- Stops a lantern's tipping lamp carrier at 70° and holds it there while the glass is changed.
- Datum: the top of the fixed collar, on the upright axis, with the carrier upright.
- The carrier tips back about a bar 25 mm behind and 1.65 mm below the datum.
- The stay is fixed inside the carrier's pedestal, whose bore is 25.2 mm and straight from 5.2 to 10.4 mm up.
- It hangs through the collar's 25.4 mm opening and then a hole in the tank's top, 10 mm below the datum, into the tank. Along the middle, that hole reaches from 19.5 mm in front of the axis to 17 mm behind it. The collar offers a flat underside, 0.4 mm below the datum and 15 to 17 mm in front of the axis.
- A circuit board lies below; keep above −48 mm.
- Two 1.1 mm lamp leads need something to be tied to.
- Load at the catch: 2 N. Indoors.
- 50,000 pieces yearly.

Tipping the carrier back swings anything below it forward and up, so a hook hanging in the tank can catch under the collar by itself. I bend it from one 2 mm S355 wire on a wire former, all in one plane.

The nose is placed by turning the catch point back through 70° about the bar. That puts its lowest point about 44 mm below the datum when the carrier is upright, still clear of the board. On the way up, the outside of the nose runs 44.6 mm from the bar and passes the tank's top 18.8 mm in front of the axis. That leaves only 0.7 mm to the hole's front edge, so this reach needs gauging on the bent wire.

The wire runs down, round the nose and back up, so both ends reach the pedestal. Each ends in a straight about 5 mm long, lying against opposite sides of the bore for welding. Two fixed ends keep the hook from twisting. The long front leg also gives the leads a place to be tied.

CAD program (FreeCAD, mm):

```python
"""Basket stay."""

import FreeCAD as App
import Part
from FreeCAD import Vector
from math import cos, radians, sin, tan

T = 0.4
COLLAR_TOP = 63
CONE_R = 13
CRANK_D = 2.5
BAR_Y = 25
HINGE_R = 1.5
BAR_Z = COLLAR_TOP - 2 * HINGE_R + CRANK_D / 2 + 0.1
TIP = 70
STAY_D = 2
STAY_KNEE = -9.5
STAY_NOSE = -18


def curve(rows):
    """A line in the YZ plane through rows of (y, z, radius), rounded at its corners."""
    points = [Vector(0, y, z) for y, z, _ in rows]
    start = points[0]
    edges = []
    for a, b, c, row in zip(points, points[1:], points[2:], rows[1:]):
        way, onward = (b - a).normalize(), (c - b).normalize()
        radius, half = row[-1], way.getAngle(onward) / 2
        reach = radius * tan(half)
        bend = b - way * reach
        middle = b + (onward - way).normalize() * (radius / cos(half) - radius)
        edges.append(Part.LineSegment(start, bend).toShape())
        start = b + onward * reach
        edges.append(Part.Arc(bend, middle, start).toShape())
    edges.append(Part.LineSegment(start, points[-1]).toShape())
    return edges


def untipped(y, z):
    """Where a point of the tipped basket lies when the basket is upright."""
    bar_z = BAR_Z - COLLAR_TOP
    dy, dz, tip = y - BAR_Y, z - bar_z, radians(TIP)
    return BAR_Y + dy * cos(tip) - dz * sin(tip), bar_z + dy * sin(tip) + dz * cos(tip)


STAY_Y, STAY_Z = CONE_R - T - STAY_D / 2 - 0.02, -T - STAY_D / 2  # its ends lie on the wall of the pedestal's bore, its nose under the collar's top
NOSE = [untipped(STAY_NOSE + 2, STAY_Z), untipped(STAY_NOSE - 0.5, STAY_Z - 2.5), untipped(STAY_NOSE + 2, STAY_Z - 5)]  # a half circle
STAY_OUT = [(-STAY_Y, 10, 0), (-STAY_Y, 4, 3), (*untipped(STAY_KNEE, STAY_Z), 3), (*NOSE[0], 0)]
STAY_BACK = [(*NOSE[2], 0), (*untipped(STAY_KNEE, STAY_Z - 5), 3), (8, -4, 3), (STAY_Y, 4, 3), (STAY_Y, 10, 0)]

nose = Part.Arc(*[Vector(0, y, z) for y, z in NOSE]).toShape()
path = Part.Wire(curve(STAY_OUT) + [nose] + curve(STAY_BACK))
profile = Part.Wire(Part.makeCircle(STAY_D / 2, Vector(0, -STAY_Y, 10)))
result = path.makePipeShell([profile], True, False)
Part.show(result)
```
